The throwing end of a table tennis robot rolls ±90° on this part. z runs forwards along the roll axis, x to the right as seen from the front, and y up.

- Inside: two PTFE rings, 51.6 mm outside at z 54.5 to 60.5 and 49.6 mm at 73.5 to 79. Balls of 40.6 mm pass through.
- Drive: a 36-tooth gear, module 1, 48 mm off axis, z 62.5 to 68.5.
- A fixed lip of 118 mm bore at z 72 keeps the part on.
- Two throwing wheels, 47.6 mm across, at z 102, 42.3 mm above and 40.8 mm below the axis. Their motors face inwards at 18.6 mm, right for the upper and left for the lower: 10 mm boss, two M2.5 screws 17 mm apart along z.
- Rear shell: screws at ±40, ±24, seat z 75. Light board: screws at 17.2, 22.5 and -17.2, -22.5, seat z 129.9.
- Ball-stop spring: 38 mm out at 125°, seat z 75.5.

Each shot pushes each wheel outwards with up to 60 N. 3,000 a year.

Wheel spacing sets the grip on the ball, so bearings, gear and both motor seats are one moulding. Glass-filled nylon keeps them in place.

The gear's centre distance calls for 60 teeth. They stand behind a 124 mm flange, 2.9 mm thick, which the lip holds with 0.3 mm of play. The bore steps from about 52 to 50 mm for the two rings, with 0.3 mm of running play.

Two plates about 3 mm thick rise from the flange and carry the motors. A shot twists each one: 60 N × 17 mm on a 42 × 3.1 mm section gives about 8 MPa. Gussets brace them at the flange.

Two cheeks run on to z 127 and guide the ball between the wheels. They are cut to 14.5 mm either side of the middle, clear of the tyres. Bosses and slim posts on the flange carry the shell, the light board and the spring. The bore ahead of the rings starts at 43.6 mm and widens forwards for draft.

The model, in build123d:

```python
"""Front tube. Rolls on the two PTFE rings; it carries the ring gear, the two motors, the light board and the shell."""

from math import acos, cos, degrees, pi, radians, sin, tan
from build123d import *

BALL_WAY = 43
DRAFT = 1
DEEP_DRAFT = 0.5
PILOT = {2.2: 1.7, 2.9: 2.2}  # cored holes for thread-forming screws
STIFF_PILOT = {2.2: 1.9, 2.9: 2.5, 3.5: 3}  # the same in glass-filled nylon
CLEAR = {2: 2.3, 2.2: 2.5, 2.5: 2.8, 2.9: 3.2, 3: 3.3, 3.5: 3.9, 4: 4.4, 5: 5.3}
SIDES = (1, -1)
BOARD_THICK = 1.6
CAN_BOSS = 10
CAN_HOLES = 17
HEAD_MODULE = 1
RING_TEETH = 60
FLANGE = (52, 54.5)
COMPOUND_STEP = 62.5
ROLL_FLANGE = (68.8, 71.7)
RINGS = {"rear": (48.4, 51.6, FLANGE[1], 6), "front": (46.4, 49.6, 73.5, 5.5)}  # bore, outside, place, length
RING_PLAY = 0.3
SLEEVE_D = 55
SLEEVE_END = 82
CHEEK_END = 127
WHEEL_Z = 102
WHEELS = {1: (42.3, 5), -1: (40.8, 9)}  # upper and lower: distance from the roll axis, half the distance of the tyres
MOTOR_FACE = 18.6
MOTOR_PLATE = 15.5
LEAF_ANGLE = 125
LEAF_SCREW = 38
LEAF_SEAT = 75.5
LEAF_WIDE = 8
SHELL_BACK = 75
LIGHT_BOARD_Z, LIGHT_HOLES = 131.5, [(side * 17.2, side * 22.5) for side in SIDES]
SHELL_SCREWS = [(x * 40, y * 24) for x in SIDES for y in SIDES]


def polar(radius, angle, about=(0, 0)):
    return about[0] + radius * cos(radians(angle)), about[1] + radius * sin(radians(angle))


def lean(length, angle=DRAFT):
    return length * tan(radians(angle))


def across(axis, level):
    return {"X": Plane.YZ.offset(level), "Y": Plane.XZ.offset(-level), "Z": Plane.XY.offset(level)}[axis]


def route(points, closed=False):
    """Straight lines through the points; a third number rounds that corner."""
    spots, runs = [Vector(p[0], p[1]) for p in points], []
    for k, (point, spot) in enumerate(zip(points, spots)):
        if len(point) > 2 and point[2]:
            back, on = (spots[k - 1] - spot).normalized(), (spots[(k + 1) % len(spots)] - spot).normalized()
            half = radians(back.get_angle(on)) / 2
            reach = point[2] / tan(half)
            runs.append((spot + back * reach, spot + (back + on).normalized() * point[2] * (1 / sin(half) - 1), spot + on * reach))
        else:
            runs.append((spot,))
    with BuildLine() as line:
        for k, run in enumerate(runs):
            if len(run) > 1:
                ThreePointArc(*run)
            if closed or k < len(runs) - 1:
                Line(run[-1], runs[(k + 1) % len(runs)][0])
    return line.wire()


def outline(points):
    return Face(route(points, closed=True))


def rect(u0, u1, v0, v1, corner=0):
    return outline([(u0, v0, corner), (u1, v0, corner), (u1, v1, corner), (u0, v1, corner)])


def disc(at, d):
    return Face(Wire.make_circle(d / 2, Plane((*at, 0))))


def pad(axis, sketch, start, end, draft=DRAFT, mode=Mode.ADD):
    """Extrudes a sketch from start to end along the axis; it narrows by the draft on its way."""
    way = Vector(*(float(axis == a) for a in "XYZ")) * (1 if end > start else -1)
    return extrude(across(axis, start) * sketch, abs(end - start), dir=way, taper=draft, mode=mode)


def pocket(axis, sketch, start, end, draft=DRAFT):
    return pad(axis, sketch, start, end, draft, Mode.SUBTRACT)


def tool(axis, sketch, start, end, draft=DRAFT):
    """The same extrusion as a body of its own."""
    return pad(axis, sketch, start, end, draft, Mode.PRIVATE)


def turned(points, mode=Mode.ADD):
    """Revolves a profile of radius and height about Z."""
    return revolve(Plane.XZ * outline(points), Axis.Z, mode=mode)


def screw_boss(at, size, root, tip, far, pilots=PILOT):
    """A boss along Z whose cored hole runs from its tip through to the far face."""
    way = 1 if tip > root else -1
    pad("Z", disc(at, 2 * size + 0.4 + 2 * lean(abs(tip - root), DEEP_DRAFT)), root, tip, DEEP_DRAFT)
    if abs(tip - far) > 16:
        pocket("Z", disc(at, size + 0.8), far, tip - way * 10, DEEP_DRAFT)
        far = tip - way * 10
    pocket("Z", disc(at, pilots[size]), tip, far, 0.6)


def gear(module, teeth, shift=0.0, span=None, turn=0):
    """Involute teeth of 20 degrees with a tooth on +X; span keeps only a sector of so many degrees."""
    pressure, pitch = radians(20), module * teeth / 2
    base, tip, root = pitch * cos(pressure), pitch + module * (1 + shift), pitch - module * (1.25 - shift)
    involute = lambda angle: tan(angle) - angle
    half = lambda r: degrees((pi / 2 + 2 * shift * tan(pressure) - 0.1) / teeth + involute(pressure) - involute(acos(min(base / r, 1))))
    start = max(base, root) if base > root + 0.1 else root
    count = teeth if span is None else round(span / 360 * teeth / 2) * 2 + 1
    angles = [turn + (k - (0 if span is None else count // 2)) * 360 / teeth for k in range(count)]
    with BuildLine(mode=Mode.PRIVATE) as line:
        for angle in angles:
            for side in SIDES:
                ThreePointArc(*[polar(r, angle + side * half(r)) for r in (start, (start + tip) / 2, tip)])
                if start > root:
                    Line(polar(root, angle + side * half(start)), polar(start, angle + side * half(start)))
            Line(polar(tip, angle - half(tip)), polar(tip, angle + half(tip)))
            if span is None or angle != angles[-1]:
                Line(polar(root, angle + half(start)), polar(root, angle + 360 / teeth - half(start)))
        if span:
            Polyline(polar(root, angles[-1] + half(start)), polar(2, turn + 180), polar(root, angles[0] - half(start)))
    return Face(line.wire())


def motor_screws(side):
    return [(side * WHEELS[side][0], WHEEL_Z + way * CAN_HOLES / 2) for way in SIDES]


def motor_seat(side):
    """The flat on a motor plate."""
    return tool("X", rect(*sorted((side * (WHEELS[side][0] - 14.5), side * 70)), WHEEL_Z - 14.5, WHEEL_Z + 20), side * MOTOR_FACE, side * 100, 0)


def leaf_strip(inner, outer, wide):
    return Rot(Z=LEAF_ANGLE) * rect(inner, outer, -wide / 2, wide / 2)


def leaf_notch():
    return tool("Z", leaf_strip(20, 28, LEAF_WIDE + 1), SLEEVE_END, LEAF_SEAT + 2)


LEAF_FOOT = (-3.5, 6)

rear, front = ROLL_FLANGE
(_, rear_ring, start, rear_long), (_, front_ring, front_at, front_long) = RINGS.values()
start, step = start + 0.25, front_at + front_long + 0.5
with BuildPart() as tube:
    pad("Z", disc((0, 0), 124), rear, front, 0)
    pad("Z", gear(HEAD_MODULE, RING_TEETH), rear, COMPOUND_STEP, 0)
    pad("Z", disc((0, 0), SLEEVE_D + 0.3), COMPOUND_STEP, start)
    pad("Z", disc((0, 0), SLEEVE_D - 1), front, SLEEVE_END)
    # Two cheeks guide the ball between the wheels
    add(tool("Z", disc((0, 0), 49), SLEEVE_END, CHEEK_END, DEEP_DRAFT) & tool("Z", rect(-30, 30, -14.5, 14.5), SLEEVE_END, CHEEK_END, DEEP_DRAFT))
    for side, (away, _) in WHEELS.items():
        pad("Z", rect(*sorted((side * MOTOR_PLATE, side * (MOTOR_FACE + 0.45))), *sorted((side * 12, side * (away + 11.5)))), front, WHEEL_Z + 14, DEEP_DRAFT)
        add(motor_seat(side), mode=Mode.SUBTRACT)
        gusset = outline([(side * 17, front), (side * 32, front), (side * 17, SLEEVE_END + 4)])
        add(tool("Y", gusset, -60, 60, 0) & tool("Z", rect(-40, 40, *sorted((side * 33, side * 35))), front, SLEEVE_END + 5))
        pocket("X", disc((side * away, WHEEL_Z), CAN_BOSS + 0.2), side * MOTOR_FACE, side * MOTOR_PLATE, 0)
        for at in motor_screws(side):
            pocket("X", disc(at, CLEAR[2.5]), side * MOTOR_FACE, side * MOTOR_PLATE, 0)
    for at in SHELL_SCREWS:
        screw_boss(at, 2.9, front, SHELL_BACK, rear, STIFF_PILOT)
    for at in LIGHT_HOLES:
        pad("Z", disc(at, 5.8), front, LIGHT_BOARD_Z - BOARD_THICK, DEEP_DRAFT)
        pocket("Z", disc(at, STIFF_PILOT[2.2]), LIGHT_BOARD_Z - BOARD_THICK, LIGHT_BOARD_Z - 9, DEEP_DRAFT)
    # Seat of the discharge spring, and the notch that keeps it in line
    pad("Z", leaf_strip(LEAF_SCREW - LEAF_FOOT[1], LEAF_SCREW + 3, 5.4), front, LEAF_SEAT)
    pocket("Z", disc(polar(LEAF_SCREW, LEAF_ANGLE), STIFF_PILOT[2.2]), LEAF_SEAT, rear, DEEP_DRAFT)
    add(leaf_notch(), mode=Mode.SUBTRACT)
    rear_bore, front_bore = (rear_ring + RING_PLAY) / 2, (front_ring + RING_PLAY) / 2
    bore = [(rear_bore + 0.4, start), (rear_bore + 0.04, start + 0.4), (rear_bore - 0.02, start + rear_long + 0.1), (front_bore + 0.16, start + rear_long + 0.1), (front_bore + 0.04, front_at), (front_bore - 0.02, step)]
    turned([(0, start), *bore, (BALL_WAY / 2 + 0.3, step), (BALL_WAY / 2 + 0.3 + lean(CHEEK_END - step, DEEP_DRAFT), CHEEK_END), (0, CHEEK_END)], Mode.SUBTRACT)

result = tube.part
```
